A robot's head, about 1 kg and shaken at up to 5 g, needs a frame that joins its sensors to the neck and leaves the lidar a view forward and down; 4,000 are built a year. From the top of the neck post, on its axis (x forward, z up), the post is 30 mm across with M3 threads behind at z = −8 and −22, and a 16 mm connector on it sends one 2.8 mm cable up each side. At z = 80.5 stand the sensor carrier (M3 at x = −13.5, y = ±37), the helmet (screws at x = −46, y = ±39.5 and x = −6, y = ±50.4) and a 20 mm fan at x = −56.5, which blows down; the lidar's dome, 45.5 mm across its rim, hangs to z = 57.5 at x = −13.5, and a curved face plate, open before the lidar from z = 11.5 to 74 and up to 82 mm wide, is bonded in front, its back near x = 42.6 at z = 77, 42 at z = 38 and 50 at z = −10. The neck's shell stands round the post and is bonded to the frame; its upper edge falls from z = 14 at x = −22 to 11 at x = −2 and −3 at x = 25.

The lidar must look out under the helmet, so I carry the head on an open hoop in front, with a floor above and a stem below, all in one moulding. PC-ABS takes knocks better than ABS. Slides in front and behind form the hoop.

The stem slips over the post and is held by two screws from behind. It is 36 mm across, with a 2.5 mm wall at its foot. At 5 g the head pulls with 50 N about 114 mm above the screws, which is 5.7 N m and gives 2.8 MPa there; the hoop's thinner sides are to be tested. A boss inside holds the connector, so it mates as the head goes on.

The hoop is hollow with walls of about 2 mm, and open in front until the face is bonded on. So the cables are laid in, not threaded. The floor thins from about 3 mm in front to 2 at the rear, for draft, and is 1 mm thinner in a recess under the lidar. Its 49 mm hole leaves 1.75 mm round the dome's rim as an air inlet, and an 8 × 17 mm slot under the fan lets the air out.

CAD program (build123d, mm):

```python
"""Face frame. The origin lies 336 mm below the neck post's top and 2 mm behind its axis."""

import math
from bisect import bisect
from collections import namedtuple
from functools import cache
from itertools import accumulate
from build123d import *

X = Vector(1, 0, 0)
Z = Vector(0, 0, 1)
CUT, KEEP = Mode.SUBTRACT, Mode.INTERSECT
FAR = 600  # beyond any piece
BOTH = (1, -1)
DRAFT = 0.8  # degrees, on the moulded covers
TAPER = math.tan(math.radians(DRAFT))
PIN_TAPER = 0.7 * TAPER  # on screw posts and core pins
ROUND = 0.42  # the fullness of an elliptic section; 0.9 is nearly square


def spot(axis, t, a, b):
    """The point at t along an axis, with a and b on the other two in the order x, y, z."""
    return Vector(*{"x": (t, a, b), "y": (a, t, b), "z": (a, b, t)}[axis])


def block(x0, x1, y0, y1, z0, z1):
    return Solid.make_box(abs(x1 - x0), abs(y1 - y0), abs(z1 - z0), Plane((min(x0, x1), min(y0, y1), min(z0, z1))))


def rod(d, start, end):
    run = Vector(end) - Vector(start)
    return Solid.make_cylinder(d / 2, run.length, Plane(origin=start, z_dir=run))


def drum(axis, d, lo, hi, a=0, b=0):
    return rod(d, spot(axis, lo, a, b), spot(axis, hi, a, b))


def peg(axis, d, tip, root, a=0, b=0, taper=TAPER):
    """A moulded boss or core pin: d across at its tip, and drafted toward its root."""
    return Solid.make_cone(d / 2, d / 2 + taper * abs(root - tip), abs(root - tip),
                           Plane(origin=spot(axis, tip, a, b), z_dir=spot(axis, root - tip, 0, 0)))


def rounded(corners, radii, closed):
    """Lines and arcs along a row of corners: (start, end) or (start, middle, end)."""
    turns = []
    for k, (here, radius) in enumerate(zip(corners, radii)):
        if not radius or not closed and k in (0, len(corners) - 1):
            turns.append((here,))
            continue
        back, on = (corners[k - 1] - here).normalized(), (corners[(k + 1) % len(corners)] - here).normalized()
        half = math.radians(back.get_angle(on)) / 2
        leg = radius / math.tan(half)
        turns.append((here + back * leg, here + (back + on).normalized() * (radius / math.sin(half) - radius), here + on * leg))
    runs = []
    for turn, following in zip(turns, turns[1:] + turns[:1] * closed):
        runs += [turn] * (len(turn) == 3) + [(turn[-1], following[0])] * ((turn[-1] - following[0]).length > 1e-6)
    return runs


def outline(axis, corners, level):
    """A closed line of corners (a, b) or (a, b, radius), square to an axis."""
    runs = rounded([spot(axis, level, *c[:2]) for c in corners], [c[2] if len(c) > 2 else 0 for c in corners], True)
    return Wire([Edge.make_line(*run) if len(run) == 2 else Edge.make_three_point_arc(*run) for run in runs])


def prism(axis, corners, lo, hi):
    return Solid.extrude(Face(outline(axis, corners, lo)), spot(axis, hi - lo, 0, 0))


def slab(axis, a0, a1, b0, b1, radius, lo, hi):
    return prism(axis, [(a0, b0, radius), (a1, b0, radius), (a1, b1, radius), (a0, b1, radius)], lo, hi)


def funnel(axis, a0, a1, b0, b1, radius, wide, narrow, taper=TAPER):
    """A slab with draft, which has these sizes at its wide end."""
    ends = [outline(axis, [(a0 + k, b0 + k, radius), (a1 - k, b0 + k, radius), (a1 - k, b1 - k, radius), (a0 + k, b1 - k, radius)], level)
            for level, k in ((wide, 0), (narrow, taper * abs(narrow - wide)))]
    return Solid.make_loft(ends, ruled=True)


def turned(profile):
    """A profile of (diameter, z) or (diameter, z, radius), revolved about Z."""
    return Solid.revolve(Face(outline("y", [(c[0] / 2, *c[1:]) for c in profile], 0)), 360, Axis.Z)


def curve(poles):
    """A closed smooth line inside a polygon of poles."""
    return Wire([Edge.make_bspline(poles, range(len(poles) + 1), 3, periodic=True)])


def eased(rows, count):
    """Rows on curves that pass through the given ones and never overshoot them, closer where the outline turns."""
    gap = lambda p, q: math.hypot(q[0] - p[0], max(abs(v - u) for u, v in zip(p[1:], q[1:])))
    steps = [gap(p, q) for p, q in zip(rows, rows[1:])]
    rates = [[(v - u) / h for u, v in zip(p, q)] for p, q, h in zip(rows, rows[1:], steps)]
    slopes = [rates[0], *([2 * u * v / (u + v) if u * v > 0 else 0 for u, v in zip(p, q)] for p, q in zip(rates, rates[1:])), rates[-1]]
    marks = [0, *accumulate(h ** 0.6 for h in steps)]
    out = []
    for i in range(count):
        s = marks[-1] * i / (count - 1)
        k = min(bisect(marks, s), len(steps)) - 1
        t, h = (s - marks[k]) / (marks[k + 1] - marks[k]), steps[k]
        out.append([(1 + 2 * t) * (1 - t) ** 2 * u + t * (1 - t) ** 2 * h * p + t * t * (3 - 2 * t) * v + t * t * (t - 1) * h * q
                    for u, v, p, q in zip(rows[k], rows[k + 1], slopes[k], slopes[k + 1])])
    return out


def skin(axis, sections, count=None):
    """A smooth solid through sections (t, [poles (a, b)])."""
    rows = eased([[t, *(v for pole in poles for v in pole)] for t, poles in sections], count or min(max(2 * len(sections), 8), 26))
    return Solid.make_loft([curve([spot(axis, r[0], a, b) for a, b in zip(r[1::2], r[2::2])]) for r in rows])


def oval(a0, a1, b0, b1, full=ROUND):
    """The poles of a section; full may differ at its two ends: (at a0, at a1)."""
    a, b, wide, high = (a0 + a1) / 2, (b0 + b1) / 2, (a1 - a0) / 2, (b1 - b0) / 2
    p, q = full if isinstance(full, tuple) else (full, full)
    unit = [(-p, -1), (0, -1), (q, -1), (1, -q), (1, 0), (1, q), (q, 1), (0, 1), (-p, 1), (-1, p), (-1, 0), (-1, -p)]
    return [(a + wide * u, b + high * v) for u, v in unit[-2:] + unit[:-2]]


def hull(axis, rows, wall=0, count=None, shape=oval):
    """A smooth solid through rows (t, a0, a1, b0, b1, fullness). With wall: the room inside it, open at both ends."""
    rows = sorted(rows)
    if wall:
        near = [(rows[max(k - 1, 0)], rows[min(k + 1, len(rows) - 1)]) for k in range(len(rows))]
        rows = [(r[0], *(r[i] + (1 if i % 2 else -1) * wall * min(math.hypot(1, (q[i] - p[i]) / (q[0] - p[0])), 2) for i in range(1, 5)), *r[5:])
                for r, (p, q) in zip(rows, near)]
    return skin(axis, [(r[0], shape(*r[1:])) for r in rows], count)


Screw = namedtuple("Screw", "pitch clear head pocket")
SCREWS = {2.5: Screw(0.45, 2.9, 4.5, 5.2), 3: Screw(0.5, 3.4, 5.5, 6.2), 4: Screw(0.7, 4.5, 7, 7.8), 5: Screw(0.8, 5.5, 8.5, 9.4),
          6: Screw(1, 6.6, 10, 11)}
Work = namedtuple("Work", "kind at along d depth sink", defaults=(0,))


def tap_drill(work):
    """Diameter and depth of the hole under a thread."""
    pitch = SCREWS[work.d].pitch
    return round(work.d - pitch, 2), work.depth + (3 * pitch if work.kind == "tap" else 0)


def cutters(works):
    """The room that the tools leave."""
    out = []
    for w in works:
        if w.kind == "cradle":
            out.append(drum("y", w.d, w.at.Y - w.depth / 2, w.at.Y + w.depth / 2, w.at.X, w.at.Z))
            continue
        mouth = [(w.sink, 0), (w.d, (w.sink - w.d) / 2)] if w.sink else [(w.d, 0)]
        foot = [(w.d, w.depth), (0, w.depth)]
        if w.kind == "tap":
            core, depth = tap_drill(w)
            foot = [(w.d, w.depth), (core, w.depth), (core, depth), (0, depth + 0.3 * core)]
        if w.kind == "dowel":
            foot = [(w.d, w.depth + 0.5), (w.d - 0.2, w.depth + 0.5), (w.d - 0.2, w.depth + 1.2), (0, w.depth + 1.2 + 0.18 * w.d)]
        out.append(Plane(origin=w.at, z_dir=w.along).location * turned([(0, 0), *mouth, *foot]))
    return out


NECK_POST = 30
NECK_X = 2
NECK_POST_TOP = 336
NECK_SCREWS = (314, 328)
NECK_BORE = 16
NECK_SEAM = [(-40, 353), (0, 347), (32, 330.5), (60, 330.5)]  # x, z
HEAD_ROWS = [(331, 28, 64, -11, 11, 0.5), (338, 6, 74, -23, 23, 0.55), (352, -14, 84, -34, 34, 0.6), (380, -50, 94, -45.5, 45.5, (0.5, 0.7)),
             (411, -71, 98, -55.5, 55.5, (0.5, 0.74)), (431, -69, 95, -54.5, 54.5, (0.5, 0.72)),
             (451, -59, 81, -50.5, 50.5, (0.5, 0.64)), (468, -42, 61, -38.5, 38.5, (0.5, 0.54)), (479, -22, 39, -23, 23, 0.46),
             (484, 0, 16, -6, 6, 0.44)]
FACE, FACE_CROWN = [(90, 474), (68, 449, 120), (46, 413, 36), (47, 374, 120), (55, 326)], 300  # x, z of the face's middle line; its radius seen from above
HEAD_FLOOR, HEAD_SPLIT, FLOOR_RIDGE, CHIN_TOP = 413.5, 416.5, 20, 349.5  # the floor's underside rises both ways from its ridge, for draft
HOOP_BACK, HOOP_WALL = [(FLOOR_RIDGE, HEAD_FLOOR, 9), (31, 386, 40), (30, 362, 14), (10, CHIN_TOP, 14)], 2
FACE_OPENING = [(0, 347.5), (17, 347.5), (33, 366), (41, 398), (42, 410), (30, 410)]  # poles y, z of its left half
FACE_WALL = 3
LIDAR_X = -11.5
LIDAR_DOME = 44
BRIDGE_POSTS = [(LIDAR_X, s * 37) for s in BOTH]
HELMET_SCREWS = [(x, s * y) for x, y in ((-44, 39.5), (-4, 50.4)) for s in BOTH]
STEM = 36
STEM_FOOT = 308
STEM_ROOF = 2.4
STEM_PLAY = 0.5
HEAD_FAN_X = -54.5
HEAD_OUTLET = (8, 17)
LIDAR_GAP = 2.5
LIDAR_RECESS = 1


def face_cut(back=0.0, front=60.0):
    """The room between the face moved back, and moved forward."""
    side = Face(outline("y", [*((x - back, *c) for x, *c in FACE), *((x + front, *c) for x, *c in FACE[::-1])], 0))
    axis = Axis((FACE[2][0] - FACE_CROWN, 0, 0), Z)
    return Solid.revolve(side.rotate(axis, -18), 36, axis)


def face_curve(half, x):
    """A closed line inside the poles of its left half and their mirror images."""
    poles = [*half, (0, half[-1][1]), *((-y, z) for y, z in half[:0:-1])]
    return curve([Vector(x, y, z) for y, z in poles[2:] + poles[:2]])


def floor_level(x):
    return HEAD_FLOOR + PIN_TAPER * abs(x - FLOOR_RIDGE)


def behind_hoop():
    """The room between helmet and neck."""
    return prism("y", [(-90, floor_level(-90)), *HOOP_BACK, (-90, CHIN_TOP - TAPER * 100)], -FAR, FAR)


def face_tunnel(more=0.0, outside=False):
    """The opening through the hoop, which narrows to the rear; more: into its wall. outside: that wall's other face, which leans the other way."""
    def line(x, narrow, rise):
        low, top = FACE_OPENING[0][1], HEAD_FLOOR + PIN_TAPER * (x - FLOOR_RIDGE) - 0.2
        half = [(y + (more - narrow) * min(y / 28, 1), z + (rise - more) * max(1 - (z - low) / 35, 0)) for y, z in FACE_OPENING[:-2]]
        return face_curve([*half, *((y + more - narrow, top + more) for y, _ in FACE_OPENING[-2:])], x)
    return Solid.make_loft([line(*end) for end in (((60, -0.2, 1.3), (-10, -1.2, 0.4)) if outside else ((60, -0.5, 1), (-10, 0.6, 2.1)))], ruled=True)


def flared(a0, a1, b0, b1, full):
    """An oval that goes on widening toward a1, for a core that leaves that way."""
    a = (a0 + a1) / 2
    return [(u + 25 * (u > a + 1), v + math.copysign(TAPER * 1.5, v) * (u + 25 * (u > a + 1) - 42) * (abs(v) > 0.499 * (b1 - b0)))
            for u, v in oval(a0, a1, b0, b1, full)]


def under_seam(rise):
    return prism("y", [*((x, z + rise) for x, z in NECK_SEAM[:3]), (70, NECK_SEAM[2][1] + rise - 0.6), (70, 300), (-40, 300)], -FAR, FAR)


def hoop_channel(wall):
    """The hoop is hollow, and open to the front until the face goes on; the cables lie in it"""
    sill, back = NECK_POST_TOP + 0.3 + STEM_ROOF + wall - HOOP_WALL, FLOOR_RIDGE + 2 + wall
    end, half = NECK_X + 4, FACE_OPENING[-2][0] + wall - 1.4
    side = [(70, 425), (back - 1, 425), (back + 1, 405), *((x + wall, z - 0.4 * wall, r + wall) for x, z, r in HOOP_BACK[1:3]),
            (HOOP_BACK[3][0], CHIN_TOP - wall), (end, CHIN_TOP - wall - 0.1), (end, sill + 0.2), (NECK_X + STEM / 2, sill),
            (NECK_SEAM[2][0] + 1, NECK_SEAM[2][1] + 1.2 + wall), (70, NECK_SEAM[2][1] + 0.6 + wall)]
    with BuildPart() as channel:
        add(hull("z", HEAD_ROWS[:7], wall, shape=flared))
        add(under_seam(0.3 + 1.15 * wall), mode=CUT)
        add(funnel("x", -14 + wall, 14 - wall, 330, 350, 0, 28, end - 1, 0.05))
        add(prism("y", side, -FAR, FAR), mode=KEEP)
        add([face_tunnel(wall, True), funnel("x", -half, half, 404, 440, 0, 0, 75)], mode=CUT)
    return channel.part


def stem_bore():
    """For the neck's post. A boss hangs in it, and holds the plug."""
    top, foot = CHIN_TOP - 3.6, NECK_POST_TOP + 0.3
    with BuildPart() as bore:
        add(peg("z", NECK_POST + STEM_PLAY - 2 * PIN_TAPER * (top - foot), top, 290, NECK_X, 0, PIN_TAPER))
        add(peg("z", NECK_BORE + 4.5, foot, top + 1, NECK_X), mode=CUT)
        add(peg("z", NECK_BORE + 0.1, top, foot - 1, NECK_X, 0, PIN_TAPER))
    return bore.part


def floor_holes():
    length, width = HEAD_OUTLET
    return [drum("z", LIDAR_DOME + 2 * LIDAR_GAP, 410, FAR, LIDAR_X), *(drum("z", SCREWS[3].clear, 410, FAR, *p) for p in BRIDGE_POSTS + HELMET_SCREWS),
            slab("z", HEAD_FAN_X - length, HEAD_FAN_X, -width / 2, width / 2, 3, 410, FAR),
            slab("z", LIDAR_X - 31, LIDAR_X + 37, -31, 31, 6, HEAD_SPLIT - LIDAR_RECESS, FAR)]


def face_frame_works():
    return [Work("drill", Vector(NECK_X - STEM / 2 - 0.3, 0, z), X, SCREWS[3].clear, 4) for z in NECK_SCREWS]


@cache
def face_frame_moulding():
    """The open hoop of the face, with the helmet's floor above and a stem into the neck below."""
    with BuildPart() as frame_:
        add(hull("z", HEAD_ROWS))
        add([face_cut(FACE_WALL), block(-FAR, FAR, -FAR, FAR, HEAD_SPLIT, FAR), under_seam(0.3)], mode=CUT)
        add(peg("z", STEM, STEM_FOOT, CHIN_TOP + 2, NECK_X, 0, PIN_TAPER))
        add(behind_hoop(), mode=CUT)
        add(face_tunnel(), mode=CUT)
        add(hoop_channel(HOOP_WALL), mode=CUT)
        add([stem_bore(), *floor_holes()], mode=CUT)
    return frame_.part


blank = face_frame_moulding()
works = face_frame_works()

with BuildPart() as piece:
    add(blank)
    add(cutters(works), mode=CUT)

result = piece.part
```
